- Stiffens the thin plastic top of a delivery robot's cabinet, on which people lean with up to 300 N.
- Datum: centre of the top.
- It lies in a formed plastic cap, 632 × 494 mm inside at the rim. The cap's walls close in by about 1 mm toward the top and end in an inside round of 4.4 mm.
- A 3 mm plastic sheet closes the cap from below. Between sheet and cap there is 15 mm of height. Both are bonded to the core.
- The cabinet's frame supports it all round an opening of 545 × 427 mm.
- Four 4.2 mm tapping screws come up from the frame, 216 mm ahead of the datum and 184 mm behind it, 228.5 mm to each side. They reach 11 mm past the sheet.
- Surroundings are wiped wet daily.
- 60 a year.

The core has to fill 15 mm, hold screws and take glue on both faces. Plywood does all three at low cost. Solid plastic of that thickness would be heavier, and foam wouldn't hold a screw. Cap and sheet enclose the wood, so wet wiping doesn't reach it.

A 300 N lean at mid-span gives 300 × 0.427/4 = 32 N m. If a 400 mm wide strip shares it, the stress is about 2 MPa, far below what plywood bears.

I rout the board to 621 × 483 mm with 10 mm corners. It then stands clear of the cap's inside round and lies flat against the top; a board cut to the rim's size would ride up on that round.

The four holes are 3.2 mm, pilots for the 4.2 mm screws, and go right through. They sit 13 mm from the long edges, so I drill them, as unpiloted screws could split the plies there. The screws end 4 mm short of the upper face.

The part in FreeCAD (millimetres):

```python
"""Top core."""

import FreeCAD as App
import Part
from FreeCAD import Vector

SIDES = (-1, 1)  # along x ahead and behind, along y the robot's left and right
CONSOLE_HALF = 246
CABINET_L = 610
CABINET_HALF = CONSOLE_HALF
COLUMN = 35
COLUMN_Y = CABINET_HALF - COLUMN / 2
TOP_SCREW_X = 200
ROOF_X = 321
ROOF_L = 638
ROOF_W = 500
ROOF_H = 18
CEILING_T = 3
CORE_T = ROOF_H - CEILING_T
CORE_PILOT = 3.2


def holes(places, d, depth):
    return [Part.makeCylinder(d / 2, depth, place, Vector(0, 0, -1)) for place in places]


TOP_SCREWS = [(CABINET_L / 2 + i * TOP_SCREW_X, j * COLUMN_Y) for i in SIDES for j in SIDES]


def make_top_core():
    length, width = ROOF_L - 17, ROOF_W - 17
    core = Part.makeBox(length, width, CORE_T, Vector(-length / 2, -width / 2, 0))
    core = core.makeFillet(10, [e for e in core.Edges if e.BoundBox.ZLength > CORE_T / 2])
    return core.cut(holes([Vector(x - ROOF_X, y, CORE_T) for x, y in TOP_SCREWS], CORE_PILOT, CORE_T))


result = make_top_core()
Part.show(result)
```
